- Body of a double-acting hydraulic cylinder that bends and straightens a knee brace.
- Datum: x from the lower end, z from the mounting face, y forward from the knee's centreline.
- Piston: 14 mm long, for a 22 mm bore on y 11, z 14. It sweeps x 14.8–57.4. Its seal lies 2.8–5 mm from its lower end.
- A gland closes each end: M24 × 1, 23 mm pilot, reaching 13 mm in, with an O-ring under its head.
- Each chamber needs a hose from above, a pressure sensor from below (all M8 × 1, 11 mm hexagons) and an M4 bleed screw.
- Frame: M5 screws at x 8, 36, 66 and 4 mm dowels at x 17, 52, all on y −6.5. A second face of the frame meets this part at x 0, with an M4 thread at y 2.8, z 32.
- A housing screw, M3, enters from the rear at x 54, z 17.5, through an 8 mm boss of the housing that bears on this part at y −14.
- Oil at 10.6 MPa, 12 MPa at relief; 3,960 N along the bore.
- Room: y ±28, z up to 37, bevelled on both sides from y ±28, z 24 to y ±9, z 37. Yearly need: 150.

Sliding seals at 12 MPa want a hard, smooth bore, and the leg wants low mass. I mill the barrel from 7075 bar, 72 mm long, bore it right through, hone it, hard anodise it with the threads and dowel holes plugged, the M24 threads by hollow plugs that leave the bore open, and hone it again.

Two 4 mm galleries run the full length beside the bore, one for each chamber. Each takes its hose at the top and its sensor at the bottom, so no outside pipe is needed. Cross holes join them to the chambers at x 13 and 59. There the bore is widened to 23 mm for 15 mm from each end, so the piston's seal never passes a hole. The bleed screws close the same cross holes.

The wall is 3 mm round the bore. Reckoned as a thick tube, it bears 12 × (14² + 11²) / (14² − 11²) = 51 MPa. It is thinnest at the O-ring's counterbore, 1.7 mm: 12 × (14² + 12.3²) / (14² − 12.3²) = 93 MPa, low for this alloy.

A lug, 11 mm wide and up to z 36, meets the frame's second face, so the pull is shared above and below the rod. The rear is stepped down to 13 mm to save mass and to clear the housing's boss, by 0.5 mm.

The part in CadQuery (millimetres):

```python
"""Cylinder barrel. The piston's seal meets no hole: the cross ways open into the wider ends, ahead of the lead-in to the honed bore.

The solid lies on the brief's datum. The heights in AXIS_Z, GALLERIES, HORN_Z, TIE_AT and SIDE_SCREW are taken from the frame's back, BASE_T below the mounting face,
and SIDE_SCREW's x from the knee's axis, BARREL_X below the lower end."""

import math
import cadquery as cq

SIDE_SCREW = (186, 25.5)
AXIS_Y, AXIS_Z = 11, 22  # the cylinder's line
BASE_T = 8
HORN_Z = (36, 44)
TIE_AT = (2.8, 40)
LUG_L = 10
LUG_W = 11
BORE = 22
BARREL_X, BARREL_L, BARREL_Y, BARREL_H, BARREL_CHAMFER, BARREL_STEP = 132, 72, (-24.5, 25), 28, 5, (-14, 13)  # the step: its wall's Y and its height
MOUNT_Y, BARREL_SCREWS, BARREL_DOWELS = -6.5, (8, 36, 66), (17, 52)  # from the barrel's lower end
GALLERIES, GALLERY_D = [(-7.5, 30), (-18, 14.5)], 4  # Y and Z of the ways to the lower and the upper chamber, a spanner's width apart
GLAND_THREAD_D = 24
GLAND_THREAD = 8
GLAND_L = 13
MOUTH = (23, 15)
RING_MOUTH = (24.6, 2.2)
PORT_D = 8
PORT_PITCH = 1
PORT_L = 7
PITCH = {2.5: 0.45, 3: 0.5, 4: 0.7, 5: 0.8, 6: 1}
CLEARANCE = {2.5: 2.7, 3: 3.4, 4: 4.5, 5: 5.5, 6: 6.6}
DRILL_POINT, LEAD_IN = 140, 60  # included angles; the lead-in is for seals
PRESS = -0.02


def drilled(d, depth):
    return [("drill", d, depth)]


def tapped(d, depth, pitch=None):
    pitch = pitch or PITCH[d]
    return [("drill", round(d - pitch, 2), round(depth + 2.5 * pitch, 1)), ("sink", d + 0.4, 0), ("tap", d, depth, pitch)]


def reamed(d, depth):
    return [("drill", round(d - 0.2, 1), depth + 1), ("sink", round(d + 0.6, 1), 0), ("ream", d, depth)]


def hole(at, along, cuts):
    room = cq.Workplane("XZ")
    for kind, d, depth, *_ in cuts:
        r = d / 2
        if kind == "sink":
            profile = [(0, 0), (r, 0), (0, r)]
        else:
            point = r / math.tan(math.radians({"drill": DRILL_POINT, "lead": LEAD_IN}.get(kind, 180) / 2))
            profile = [(0, 0), (r, 0), (r, depth), (0, depth + point)]
        room = room.polyline(profile).close().revolve(360, (0, 0), (0, 1))
    return room.val().moved(cq.Plane(at, normal=along).location)


PORT = tapped(PORT_D, PORT_L + 0.5, PORT_PITCH)
BORE_Z = AXIS_Z - BASE_T
GLAND_SEAT = [("seat", *MOUTH), ("seat", *RING_MOUTH), ("sink", RING_MOUTH[0] + 0.6, 0), ("lead", *MOUTH), ("tap", GLAND_THREAD_D, GLAND_THREAD + 0.3, 1)]
BLEEDS = [(x, y, z) for x, y, (_, z) in zip((GLAND_L, BARREL_L - GLAND_L), (BARREL_STEP[0], BARREL_Y[0]), GALLERIES)]
BARREL_END_HOLES = [
    [((x, AXIS_Y, BORE_Z), (way, 0, 0), GLAND_SEAT)] + [((x, y, z - BASE_T), (way, 0, 0), PORT + drilled(GALLERY_D, BARREL_L / 2 + 0.5)) for y, z in GALLERIES]
    for x, way in ((0, 1), (BARREL_L, -1))]
BARREL_CROSS_HOLES = (
    [((x, y, z - BASE_T), (0, 1, 0), tapped(4, 7.5) + drilled(3.3, AXIS_Y - 6 - y)) for x, y, z in BLEEDS]
    + [((SIDE_SCREW[0] - BARREL_X, BARREL_STEP[0], SIDE_SCREW[1] - BASE_T), (0, 1, 0), tapped(3, 5))])
BARREL_FOOT_HOLES = [((x, MOUNT_Y, 0), (0, 0, 1), tapped(5, 9.5)) for x in BARREL_SCREWS] + [((x, MOUNT_Y, 0), (0, 0, 1), reamed(4 + PRESS, 6)) for x in BARREL_DOWELS]
LUG_HOLE = [((0, TIE_AT[0], TIE_AT[1] - BASE_T), (1, 0, 0), drilled(CLEARANCE[4], LUG_L + 0.5))]


def barrel_section():
    (rear, front), (wall, step), h, c = BARREL_Y, BARREL_STEP, BARREL_H, BARREL_CHAMFER
    return [(rear, 0), (front, 0), (front, h - c), (front - c, h), (wall, h), (wall, step), (rear, step)]


lug = (
    cq.Workplane("XY", origin=(0, TIE_AT[0], 0))
    .box(LUG_L, LUG_W, HORN_Z[1] - BASE_T, centered=(False, True, False))
    .edges("|Z and >X")
    .fillet(1)
)
bore = cq.Workplane("YZ").center(AXIS_Y, BORE_Z).circle(BORE / 2).extrude(BARREL_L)

barrel = cq.Workplane("YZ").polyline(barrel_section()).close().extrude(BARREL_L).union(lug).cut(bore)
for holes in (*BARREL_END_HOLES, BARREL_CROSS_HOLES, BARREL_FOOT_HOLES, LUG_HOLE):
    for h in holes:
        barrel = barrel.cut(hole(*h))

result = barrel
```
